In a camera lift, a small gear motor turns a screw through a coupling. This part holds the motor in line with the screw. Distances run from the shoulder of the bearing nose, along the axis.

1. The nose offers a spigot of 20.97 diameter, 4.7 long.
2. The motor's face stands at 20.7. It has a 7 mm boss and two M3 threads, 17 apart.
3. The coupling, 16 in diameter, turns between 3.2 and 16.2. Its set screw, at 12.7, is tightened from the side after the motor is in place.
4. Everything slides into a bore of 29.
5. Peak motor torque is 0.9 N m. The screw's thrust goes elsewhere.
6. The place is dry. The motor must come off again for service.
7. Yearly need: 25.

Spigot and motor boss must share one axis, so the part is a cup turned from 6061 bar, 28 outside and 20.7 long. Its 21 mm bore fits the spigot and leaves 2.5 mm round the coupling. A 3 mm floor carries the motor on a 7.1 mm pilot.

The motor's screws are countersunk into the floor, to stay clear of the coupling. They lie partly under the wall, so two 8.5 mm reliefs run in from the mouth to let heads and key pass. The wall is still 1.25 mm thick there, and 3.5 elsewhere.

Two M3 set screws, 2.7 from the mouth, grip the spigot. At 0.9 N m they share 0.9 / 0.0105 = 86 N. They stay within the outside diameter, so the cup still slides into its bore. A 4 mm side hole at 12.7 reaches the coupling's screw.

CAD program (CadQuery, mm):

```python
"""Motor cup. Holds the lift motor on the nose's spigot; a hole reaches the coupling's set screw."""

import cadquery as cq

CLEAR = {2: 2.4, 2.5: 2.9, 3: 3.4, 4: 4.5, 5: 5.3, 8: 8.4}  # ISO 273
THRUST_BEARING = (8, 16, 5)
LEAD_IN = 0.4
SMALL_BOSS = 7
SMALL_SCREWS = 17
SMALL_PILOT = SMALL_BOSS + 0.1
NOSE_SPIGOT_D = 21
THRUST_BEARINGS_Y = (146, 153)
COUPLING_Y = THRUST_BEARINGS_Y[1] + THRUST_BEARING[2]
CUP_D, CUP_Y, CUP_END_Y, CUP_FLOOR, CUP_SCREW_Y = 28, 154.8, 175.5, 3, 157.5
COUPLING_SCREW = 9.5


def countersunk(body, plane, points, d):
    """For ISO 10642."""
    places = body.copyWorkplane(cq.Workplane(plane)).pushPoints(points)
    return places.cskHole(CLEAR[d], 2 * 1.14 * d, 90)


length = CUP_END_Y - CUP_Y
depth = length - CUP_FLOOR
screws = [(0, SMALL_SCREWS / 2), (0, -SMALL_SCREWS / 2)]

cup = (
    cq.Workplane("XY")
    .circle(CUP_D / 2)
    .extrude(length)
    .faces("<Z")
    .workplane(origin=(0, 0, 0))
    .hole(NOSE_SPIGOT_D, depth)
    .faces("<Z")
    .edges(cq.selectors.RadiusNthSelector(0))
    .chamfer(LEAD_IN)
    .faces(">Z")
    .workplane(origin=(0, 0, length))
    .hole(SMALL_PILOT)
    .faces("<Z")
    .workplane(origin=(0, 0, 0))
    .pushPoints(screws)
    .hole(8.5, depth)
)
cup = countersunk(cup, cq.Plane((0, 0, depth), (1, 0, 0), (0, 0, -1)), screws, 3)

side_screws = (
    cq.Workplane("YZ")
    .center(0, CUP_SCREW_Y - CUP_Y)
    .circle(3 / 2)
    .extrude(CUP_D, both=True)
)
coupling_access = (
    cq.Workplane("YZ")
    .center(0, COUPLING_Y - CUP_Y + COUPLING_SCREW)
    .circle(4 / 2)
    .extrude(CUP_D)
)

result = cup.cut(side_screws).cut(coupling_access)
```
